Cable plugs stick out of the rear of a robot's base, where feet and pallet trucks pass. This part shields them from above, from both sides and from behind.

Datum: the box's rear face, on its middle plane, at foot level; x rearward, z up.
- The box is 244 mm wide and 160 mm high. M5 threads in its top at x = −58 and −22, y = ±112.
- A lid on that top covers x = −102 to −8, y = ±102. It must lift off with this part in place.
- Plugs and the bend of their cables need room to x = 175.
- The cables leave rearward, lying up to 60 mm high.
- The floor plate's top lies at z = 0. The plate ends at x = 118; the floor behind it is 25 mm lower.
- A knee or hand may press 250 N on the rear end.
- Oil mist and chips. 400 a year, without press tools.

Three sides and a roof round a box suggest a folded channel. It is cut by laser from 1.9 mm DC01 and bent to 2 mm inner radii, then tumbled and powder coated.

Inside it is 248 mm wide, 2 mm clear of the box on each side. The roof runs back and folds down into a rear flap, whose inner face lies at x = 191, behind the plugs' room. The flap hangs behind the floor plate and ends 70 mm above the plate's level, so 95 mm above the floor, and the cables leave under it. It stays 5 mm clear of the side walls, so the hood folds from one blank with no weld. The walls end 2 mm above the plate, and their lower rear corners are cut away.

A notch in the roof leaves 2 mm round the lid.

Pressed at its end, the hood tips about the box's rear edge: 250 × 193 mm, shared by screws 22 and 58 mm away, pulls the front pair with about 360 N each. M5 screws carry that easily. A push at the flap's lower edge bends its fold: 250 × 90 / (238 × 1.9² / 6) = 157 MPa. That is near the yield of soft DC01, so it has to be tested.

CAD program (CadQuery, mm):

```python
"""Connector hood. The box's rear face, x = 0 in the brief, lies at x = 372 here; y and z are the same."""

import cadquery as cq

SHEET = 1.9
CLEAR = {3: 3.4, 4: 4.5, 5: 5.5, 6: 6.6, 8: 9, 10: 11, 12: 13.5, 16: 17.5, 20: 22}
BEND = 2  # inside radius


def block(x0, x1, width, z0, z1):
    """A box from x0 to x1 and z0 to z1, centred across y."""
    return cq.Workplane("XY", origin=(x0, 0, z0)).box(x1 - x0, width, z1 - z0, centered=(False, True, False))


BOX_H = 160
LID_X, LID_W = 317, 102
HOOD_X, HOOD_W = (297, 565), 124
HOOD_SCREWS = [(x, y) for x in (314, 350) for y in (-112, 112)]

front, rear = HOOD_X
hood = (
    block(front, rear - 7, 2 * (HOOD_W + SHEET), 2, BOX_H + SHEET)
    .edges("|X and >Z").fillet(BEND + SHEET)
    .cut(block(front, rear - 7, 2 * HOOD_W, 2, BOX_H).edges("|X and >Z").fillet(BEND))
)

# the flap that the cables leave under
flap = (
    block(rear - 20, rear, 2 * HOOD_W - 10, 70, BOX_H + SHEET)
    .edges("|Y and >X and >Z").fillet(BEND + SHEET)
    .cut(block(rear - 20, rear - SHEET, 2 * HOOD_W - 10, 70, BOX_H).edges("|Y and >X and >Z").fillet(BEND))
)
hood = hood.union(flap)

# room for the battery lid
hood = hood.cut(block(front - 10, LID_X + 49, 2 * (LID_W + 2), BOX_H - 1, BOX_H + 4).edges("|Z").fillet(3))

hood = hood.cut(block(rear - 42, rear + 10, 4 * HOOD_W, -10, 16).edges("|Y").fillet(3))

screw_holes = (
    cq.Workplane("XY", origin=(0, 0, BOX_H + SHEET + 1))
    .pushPoints(HOOD_SCREWS)
    .circle(CLEAR[5] / 2)
    .extrude(-16)
)
hood = hood.cut(screw_holes)

result = hood
```
